Datum: front joint face, on the shaft's axis, x toward the fan; mm.

- Holds a motor's stator and sheds 1.1 kW into air blown forward along its outside; surroundings to 40 °C, IP54.
- Stator core: 175.22 across, x = 36 to 204, held by shrinking; 70 N m.
- End parts at x = 0 and x = 212: 176 spigots 6 long, 188 outside, three M8 each on 190, at the bottom and 30° above horizontal on both sides.
- Fan cowl: inside radius 109.5, from x = 201 on.
- Terminal box on top: seat 112 above the axis, 88 × 85, centred at x = 59; four M6 on 73 × 70. Leads rise at x = 28.
- Prop below: seat 85 under the axis, two M8 at x = 140, 63 to each side.
- An outside earth screw, M5.
- 3,000 a year.

Heat and the number of fins lead to aluminium A380, die cast. Forty fins stand in four banks, each drawn by its own slide. They are 1.6 mm thick at the tip with 2.5° of draft, and their tips stay inside the cowl's radius.

The barrel is 4.5 mm thick over the core, but only 2.5 mm under the pockets in the pads. The shrink fit stretches it by nearly 0.22 / 175, as the core gives a little: about 80 MPa when cold. Under the pockets that rises to as much as 80 × 4.5 / 2.5 = 144 MPa, if the pads' walls take no share; A380 yields at about 160. A 1 mm shoulder at x = 36 stops the core. Two cores meet in the bore; seat and registers are then bored.

Lugs for the end bolts sit between the fins, and a band round each end runs flush with the neighbouring parts. The plinth for the terminal box is hollow round its screw bosses, and the pads are cored too, because solid blocks would not freeze sound. There are pads on all four corners; the prop uses one lower pair.

The model, in build123d:

```python
"""Motor housing. Its origin lies on the shaft's axis, 132 in front of the front joint face."""

import math
from build123d import *

CAST_DRAFT = 1.5
BARREL_R, HOUSING_X = 94, (132, 344)
REGISTER_D = 176
SPIGOT_LONG = 6
CORE_SHOULDER = 1
BORE_DRAFT = 1.1
PROP_THREAD, PLINTH_THREAD, EARTH_THREAD = (8, 15), (6, 15), (5, 10)
PROP_HOLE = 63  # from the middle plane; the blind holes end 2.5 short of the core's seat
LUG_ANGLES = (30, 150, 270)
LUG_CIRCLE = 190
LUG_R = 103
HOUSING_LUG = 18
HOUSING_R, HOUSING_LUG_R, DIE_DRAFT, DIE_BLEND = 92, (LUG_R, 105), 2.5, 0.8
FIN_TIP, FIN_ROOT_R, FIN_LEAN, END_BAND = 1.6, 1.5, 3, 3
FINS = [(6, 105), (18, 104), (30, 102), (42.5, 99), (58, 84)]  # from the middle plane, reach of the tip
PAD_FACE, PAD_EDGE, PAD_LONG, PAD_X, PAD_HOLE = 85, 72.5, 21, (200, 272), 60
PAD_BEAD, PAD_RING, PAD_WALL = 3, (6.5, 9.3, 1.2), 2  # the ring's radii and depth
PAD_PINS = (12.4, 4.6)  # pitch and size of two pins that core the prop's pads beside the thread
EARTH_PAD, EARTH_PAD_X, PIP_D = (17, 21, 1.5), 180, 7
CORE_X = 168
CORE_LONG = 168
STATOR_D = 175
BOX_X, PLINTH_Z, PLINTH = 191, 112, (88, 85)
BOX_SCREWS = (73, 70)
BOX_LAND = 10  # round each screw a bare land passes through the gasket and seats on the plinth
LEAD_HOLE_X, LEAD_HOLE, PLINTH_CORED = 160, (15, 52), 28
TAPS = {2.5: (0.45, 2.05), 4: (0.7, 3.3), 5: (0.8, 4.2), 6: (1, 5), 8: (1.25, 6.8), 10: (1.5, 8.5)}  # pitch, core hole
ON_FLOOR = (Align.CENTER, Align.CENTER, Align.MIN)


def polar(radius, angle):
    """(y, z) of a place about the shaft."""
    return -radius * math.cos(math.radians(angle)), radius * math.sin(math.radians(angle))


def across(x):
    return Plane.YZ.offset(x)


def meridian(angle):
    """The plane through the shaft at that angle: (x, radius)."""
    return Plane.XY.rotated((180 - angle, 0, 0))


def outline(points, plane=Plane.XY):
    """A face through corners (u, v) or (u, v, corner radius)."""
    turning = sum(a[0] * b[1] - a[1] * b[0] for a, b in zip(points, points[1:] + points[:1]))
    with BuildSketch(plane) as sketch:
        Polygon(*[p[:2] for p in (points if turning > 0 else points[::-1])], align=None)
        for p in points:
            if len(p) > 2:
                fillet(sketch.vertices().sort_by_distance((p[0], p[1], 0))[0], p[2])
    return sketch.sketch


def both_sides(points):
    """Half an outline and its mirror image about u = 0."""
    return points + [(-p[0], *p[1:]) for p in reversed(points)]


def corners(size):
    return [(u * size[0] / 2, v * size[1] / 2) for u in (-1, 1) for v in (-1, 1)]


def oblong(size, radius, u=0, v=0):
    """Corners of a rounded rectangle about (u, v)."""
    return [(u + a * size[0] / 2, v + b * size[1] / 2, radius) for a, b in ((1, -1), (1, 1), (-1, 1), (-1, -1))]


def lean(depth, angle=DIE_DRAFT):
    """How far a drafted wall stands out at that depth."""
    return depth * math.tan(math.radians(angle))


def seams(builder):
    """The edges where the last feature meets the body, from front to rear."""
    return builder.edges(Select.NEW).sort_by(lambda edge: tuple(round(v, 3) for v in edge.center()))


def rod(at, along, diameter, length):
    return Solid.make_cylinder(diameter / 2, length, Plane(at, z_dir=along))


def tapped(at, along, size, depth):
    """The room of a blind tapped hole: thread, two pitches of core hole and the drill's point."""
    pitch, core = TAPS[size]
    end = depth + 2 * pitch
    with BuildPart() as hole:
        revolve(outline([(0, 0), (size / 2, 0), (size / 2, depth), (core / 2, depth), (core / 2, end), (0, end + 0.3 * core)], Plane.XZ), Axis.Z)
    return Plane(at, z_dir=along) * hole.part


def turned(points):
    """A round part about z from its corners (r, z)."""
    with BuildPart() as part:
        revolve(outline(points, Plane.XZ), Axis.Z)
    return part.part


def fin_half(fin, height):
    """Half the thickness of a fin at that distance from the shaft's middle plane."""
    return FIN_TIP / 2 + lean(fin[1] - height)


def fin_section(x):
    """Four banks of parallel fins, one for each slide of the die."""
    with BuildSketch(across(x)) as fins:
        Circle(HOUSING_R)
        with PolarLocations(0, 4):
            for middle, tip in FINS:
                root = math.sqrt(HOUSING_R ** 2 - middle ** 2) - 3
                half = fin_half((middle, tip), root)
                with Locations((-middle, 0), (middle, 0)):
                    add(outline(both_sides([(half, root), (FIN_TIP / 2, tip, 0.6)])))
        fillet([v for v in fins.vertices() if abs(math.hypot(v.X, v.Y) - HOUSING_R) < 0.01 and abs(v.Y) > 1], FIN_ROOT_R)
    return fins.sketch


def corner_block(corners_, start, end):
    """A block on the housing's near upper corner, with ends that draw toward both of its slides."""
    tip, root = 112, 80
    with BuildPart() as block:
        extrude(outline([(-y, z, *r) for y, z, *r in corners_], across(start - 3)), end - start + 6)
        wedge = [(start - lean(tip - root), root), (end + lean(tip - root), root), (end, tip), (start, tip)]
        extrude(outline(wedge, meridian(45)), PAD_FACE, both=True, mode=Mode.INTERSECT)
    return block.part


def housing_lugs(x, way, reach, stock):
    """The bolts' lugs at one end: two lie between the outer side fins, one between the bottom fins."""
    low, half, root = FINS[-2][0] - 0.3, FINS[0][0] - 0.5, HOUSING_R - 3
    high = FINS[-1][0] - 4.5  # short of the outermost fin, for a wall that freezes sound
    with BuildPart() as lugs:
        with BuildSketch(across(x - way * stock)):
            add(outline(both_sides([(reach, low), (reach, high), (reach / 2, high + lean(reach / 2, CAST_DRAFT))])))
            add(outline(both_sides([(half, -reach - 3), (half + lean(reach + 3), 0)])))
        extrude(amount=way * (HOUSING_LUG + 3))
        revolve(outline([(x - way * stock, root), (x - way * stock, reach), (x + way * (HOUSING_LUG + lean(LUG_R - reach)), reach, 1),
                         (x + way * (HOUSING_LUG + lean(LUG_R - root)), root)]), Axis.X, mode=Mode.INTERSECT)
    return lugs.part


def plinth_block(half, stock):
    with BuildPart() as block:
        with BuildSketch(Plane((BOX_X, 0, PLINTH_Z + stock))):
            Rectangle(PLINTH[0] - 2 * lean(stock), 2 * half)
        extrude(amount=PAD_FACE - 6 - PLINTH_Z, taper=-DIE_DRAFT)
    return block.part


def plinth_room():
    """What the upper slide cores out of the plinth and its screw bosses, and the leads' way through the barrel"""
    top, (x, y), (u, v) = PLINTH_Z + 1, [size / 2 - 3 for size in PLINTH], [size / 2 - BOX_LAND / 2 - 0.5 for size in BOX_SCREWS]
    quarter = [(x, v, 4), (u, v, 5), (u, y, 4)]
    with BuildPart() as room:
        plan = outline(both_sides([(a, -b, r) for a, b, r in reversed(quarter)] + quarter), Plane((BOX_X, 0, top)))
        extrude(plan, PAD_FACE - 5 - top, taper=DIE_DRAFT)
        add(rod((HOUSING_X[0], 0, 0), (1, 0, 0), 2 * HOUSING_R, 2 * PLINTH[0]).rotate(Axis.X, 180), mode=Mode.SUBTRACT)
        fillet(room.edges(Select.NEW), 1.2)
        with BuildSketch(Plane((LEAD_HOLE_X, 0, HOUSING_R + 1))):
            RectangleRounded(*LEAD_HOLE, 4)
        extrude(amount=-16, taper=4)
        with Locations(*[(BOX_X + a, b, top) for a, b in corners(BOX_SCREWS)]):
            add(turned([(0, 0), (2.4, 0), (1.9, -PLINTH_CORED, 1), (0, -PLINTH_CORED)]))
    return room.part


def pad_pocket(x, long, span, mouth, floor):
    """A pocket that the upper slide cores into a block on the near side, down to that floor or 2 deep into the barrel."""
    with BuildPart() as pocket:
        plan = oblong((long, span[1] - span[0]), 2, x, -sum(span) / 2)
        extrude(outline(plan, Plane.XY.offset(mouth)), floor - mouth, taper=1.2)
        add(rod((x - long, 0, 0), (1, 0, 0), 2 * HOUSING_R - 4, 2 * long), mode=Mode.SUBTRACT)
        fillet([edge for edge in pocket.edges() if edge.bounding_box().max.Z < mouth - 1], DIE_BLEND)
    return pocket.part


def pad_cores():
    """What the upper and the lower slide take out of the pads, which would not freeze sound if solid"""
    long, flank, edge, ledge, floor = PAD_LONG - 2 * PAD_WALL, FINS[-2][0] + 2.5, PAD_EDGE - 1.5, PAD_EDGE + 1, FINS[-1][0] + 0.5
    inner = [pad_pocket(x, long, (flank, edge), PAD_FACE, floor) for x in PAD_X]
    outer = [pad_pocket(x, long, (PAD_EDGE + PAD_BEAD + 0.8, PAD_FACE - PAD_WALL - 0.2), ledge, flank - 1) for x in PAD_X]
    earth = pad_pocket(EARTH_PAD_X + 1, long - 1, (PAD_HOLE, PAD_FACE - 4.5), ledge + 4, flank + 1)
    beside_thread = [pad_pocket(PAD_X[1], long, (flank, PROP_HOLE - PROP_THREAD[0]), PAD_FACE, floor),
                     pad_pocket(PAD_X[1], long, (PAD_EDGE + 1.2, PAD_FACE - PAD_WALL - 0.2), ledge + PAD_BEAD, flank - 1),
                     *[pad_pocket(PAD_X[1] + side * PAD_PINS[0] / 2, PAD_PINS[1], (edge - PAD_PINS[1], edge), PAD_FACE, floor) for side in (-1, 1)]]
    upper, lower = [near + [core.mirror(Plane.XZ) for core in near] for near in (inner + outer, inner[:1] + outer[:1] + beside_thread)]
    return upper + [earth], [core.mirror(Plane.XY) for core in lower]


def housing_pads():
    """Pads for feet, in pairs on the four corners; the first pair also carries the outer earth point."""
    side, top = [(PAD_FACE - 8, FINS[-2][0]), (PAD_FACE, FINS[-2][0]), (PAD_FACE, PAD_EDGE, 1)], PAD_EDGE + PAD_BEAD
    half = side + [(top, PAD_EDGE + lean(PAD_FACE - top), 0.6)]
    pair = corner_block([*half, (top - 0.2, top - 0.2, 1.8), *[(z, y, *r) for y, z, *r in reversed(half)]], -PAD_LONG / 2, PAD_LONG / 2)
    with BuildPart() as pads:
        with Locations(*[Pos(x, 0, 0) * Rot(90 * k, 0, 0) for x in PAD_X for k in range(4)]):
            add(pair)
        add(corner_block(side + [(50, PAD_EDGE + lean(PAD_FACE - 50))], EARTH_PAD_X - EARTH_PAD[0] / 2 - 1, PAD_X[0]))
    return pads.part


def housing_body(stock=0):
    """The housing's outside, with that much stock on its ends and on the plinth."""
    (front, rear), flank, (upper_cores, lower_cores), (inner, outer, deep) = HOUSING_X, FINS[-2], pad_cores(), PAD_RING
    with BuildPart() as earth_pad:
        with BuildSketch(Plane.XZ.offset(PAD_FACE)):
            with Locations((EARTH_PAD_X, PAD_HOLE)):
                RectangleRounded(*EARTH_PAD[:2], 3.5)
        extrude(amount=EARTH_PAD[2], taper=10)
    with BuildPart() as body:
        extrude(fin_section(front - stock), rear - front + 2 * stock)
        # the lugs and the plinth of the terminal box are blended in between the fins, and built up to their full size further down
        for x, way in ((front, 1), (rear, -1)):
            add(housing_lugs(x, way, LUG_R - 3, stock))
            fillet(seams(body).filter_by_position(Axis.X, front + 1, rear - 1), 0.6)
        add(plinth_block(flank[0] - 0.6, stock))
        fillet([edge for edge in seams(body) if edge.length < PLINTH[0] / 2], DIE_BLEND)
        # the fins' ends lean back
        revolve([outline([(x - way * FIN_LEAN / 4, HOUSING_R + 1), (x + way * FIN_LEAN, HOUSING_R + 16), (x - way * FIN_LEAN / 4, HOUSING_R + 20)])
                 for x, way in ((front, 1), (rear, -1))], Axis.X, mode=Mode.SUBTRACT)
        add(housing_pads())
        fillet(seams(body), DIE_BLEND)
        # pips for the rivets of a rating plate
        with Locations(*[Plane((x, -FINS[0][1] - 1, FINS[0][0]), z_dir=(0, 1, 0)) for x in PAD_X]):
            Cone(PIP_D / 2, PIP_D / 2 + lean(16), 16, align=ON_FLOOR)
            fillet(seams(body), DIE_BLEND)
            add(turned([(0, 0), (1.4, 0), (1.1, 3, 0.6), (0, 3)]), mode=Mode.SUBTRACT)
        # a band round each register, flush with bracket and shield
        revolve([outline([(x - way * stock, HOUSING_R - 1), (x - way * stock, BARREL_R), (x + way * END_BAND, BARREL_R),
                          (x + way * (END_BAND + 3), HOUSING_R - 1)]) for x, way in ((front, 1), (rear, -1))], Axis.X)
        add([*[housing_lugs(x, way, reach, stock) for x, way, reach in zip(HOUSING_X, (1, -1), HOUSING_LUG_R)],
             plinth_block(flank[0] + fin_half(flank, PLINTH_Z + stock), stock), earth_pad.part])
        # a ring and a drill's lead on each of the side pads
        pads = [Plane((x, y, z), z_dir=(0, -y, 0)) for x in PAD_X for y, z in corners((2 * PAD_FACE, 2 * PAD_HOLE))]
        marks = [turned([(inner, 0), (outer, 0), (outer - 0.3, deep, DIE_BLEND), (inner + 0.3, deep, DIE_BLEND)]),
                 turned([(0, 0), (3, 0), (1, 1.5, 1), (0, 1.5)])]
        add([plinth_room(), *upper_cores, *lower_cores, *[pad * mark for pad in pads for mark in marks]], mode=Mode.SUBTRACT)
    return body.part


def housing_bore():
    """Corners of the front register and the cast cone behind it, and of the core's seat with the rear register."""
    (front, rear), register, seat = HOUSING_X, REGISTER_D / 2, STATOR_D / 2
    floor = front + SPIGOT_LONG + 1
    return ([(front, register + 0.5), (front + 0.5, register), (floor, register), (floor, seat - CORE_SHOULDER + lean(CORE_X - floor, BORE_DRAFT))],
            [(CORE_X, seat - CORE_SHOULDER), (CORE_X, seat), (CORE_X + CORE_LONG, seat), (rear - SPIGOT_LONG - 0.5, register),
             (rear - 0.5, register), (rear, register + 0.5)])


def housing_threads():
    """Place, way and size of the threads for bracket, shield, prop, terminal box and the outer earth point."""
    return [*[((x, *polar(LUG_CIRCLE / 2, a)), (way, 0, 0), (8, HOUSING_LUG + 3)) for x, way in zip(HOUSING_X, (1, -1)) for a in LUG_ANGLES],
            *[((PAD_X[1], side * PROP_HOLE, -PAD_FACE), (0, 0, 1), PROP_THREAD) for side in (-1, 1)],
            *[((BOX_X + x, y, PLINTH_Z), (0, 0, -1), PLINTH_THREAD) for x, y in corners(BOX_SCREWS)],
            ((EARTH_PAD_X, -PAD_FACE - EARTH_PAD[2], PAD_HOLE), (0, 1, 0), EARTH_THREAD)]


(front, rear), (mouth, seat) = HOUSING_X, housing_bore()
with BuildPart() as housing:
    add(housing_body())
    revolve(outline([(front, 0), *mouth, *seat, (rear, 0)]), Axis.X, mode=Mode.SUBTRACT)
    add([tapped(at, along, *size) for at, along, size in housing_threads()], mode=Mode.SUBTRACT)

result = housing.part
```
